This plate is the hub of a small indoor quadcopter, and it ties all the other assemblies together; 1,000 are needed a year. From its centre, with y toward the nose, it meets:
- four arms on the diagonals, each on two M3 screws 47 mm out and 11 mm to either side;
- under each arm an upright fin 1.5 mm thick, with a tab from 28 to 36 mm out;
- M3 posts below at (0, ±16);
- M3 posts above and below at (±24.5, -17) and (±17.5, 30.5);
- a circuit stack on M3 screws in a 30.5 mm square, driven from above where no spanner reaches below;
- a cable bundle through the middle, in a grommet for a 12 mm hole.

In a hard landing each fin pushes up under the plate, just outside the arm's screws, with 60 N.

The plate must hold many fasteners and resist bending along four diagonals, so it becomes a cross with a lobe under each arm. The lobes reach 52 mm, just past the arm screws, and the sheet between them is cut away to 30 mm from the centre.

I use 1.5 mm 6061-T6, laser-cut and anodised. It is strong enough, yet soft enough for press nuts, which let the stack screws be driven from above. Their holes are cut small and reamed to 4.2 mm, because the nut's grip depends on that fit.

The weakest section lies 29 mm out on a rear lobe, through the tab slot and a post hole, where about 24 mm of width remains. There 60 N x 23 mm gives about 150 MPa, against a yield near 275.

Tab slots are 1.7 mm wide. Their round ends lie outside a straight 8 mm, so the square tab fits without filing.

The model, in CadQuery:

```python
"""Centre deck."""

import math
import cadquery as cq

FRAME = 1.5
M3_HOLE = 3.2
TAB_SLOT = FRAME + 0.2  # takes a stiffener on edge
ARM_ANGLES = (45, 135, 225, 315)  # front right, front left, rear left, rear right
ROOT_BOLTS = [(47.0, 11.0), (47.0, -11.0)]
DECK_REACH, DECK_LOBE, DECK_WAIST, DECK_WAIST_HALF = 52.0, 16.0, 30.0, 11.0
CABLE_HOLE = 12.0
UPPER_TAB = (28.0, 36.0)
CENTRE_POSTS = [(0.0, 16.0), (0.0, -16.0)]
DECK_POSTS = [(-24.5, -17.0), (24.5, -17.0), (17.5, 30.5), (-17.5, 30.5)]
STACK = 30.5  # standard flight-stack hole square
PRESS_NUT_HOLE = 4.2  # takes an M3 press nut


def polar(r, angle):
    return r * math.cos(math.radians(angle)), r * math.sin(math.radians(angle))


def turned(point, angle):
    (c, s), (x, y) = polar(1, angle), point
    return x * c - y * s, x * s + y * c


def tab_slot(tab):
    """Middle and length of the round-ended slot that takes a tab."""
    return sum(tab) / 2, tab[1] - tab[0] + TAB_SLOT


lobe = [(DECK_REACH, -DECK_LOBE), (DECK_REACH, DECK_LOBE), turned((DECK_WAIST_HALF, DECK_WAIST), -45), turned((-DECK_WAIST_HALF, DECK_WAIST), -45)]
middle, length = tab_slot(UPPER_TAB)

deck = (
    cq.Workplane("XY")
    .polyline([turned(corner, a) for a in ARM_ANGLES for corner in lobe])
    .close()
    .extrude(FRAME)
)
# lobe corners lie outside a 40 mm radius, waist corners inside it
deck = deck.edges("|Z").filter(lambda e: e.Center().Length > 40).fillet(4)
deck = deck.edges("|Z").filter(lambda e: e.Center().Length < 40).fillet(10)

result = (
    deck.faces(">Z")
    .workplane(origin=(0, 0, 0))
    .polarArray(middle, ARM_ANGLES[0], 360, 4)
    .slot2D(length, TAB_SLOT)
    .cutThruAll()
    .pushPoints([(0, 0)])
    .hole(CABLE_HOLE)
    .pushPoints([turned(bolt, a) for a in ARM_ANGLES for bolt in ROOT_BOLTS] + CENTRE_POSTS + DECK_POSTS)
    .hole(M3_HOLE)
    .rarray(STACK, STACK, 2, 2)
    .hole(PRESS_NUT_HOLE)
)
```
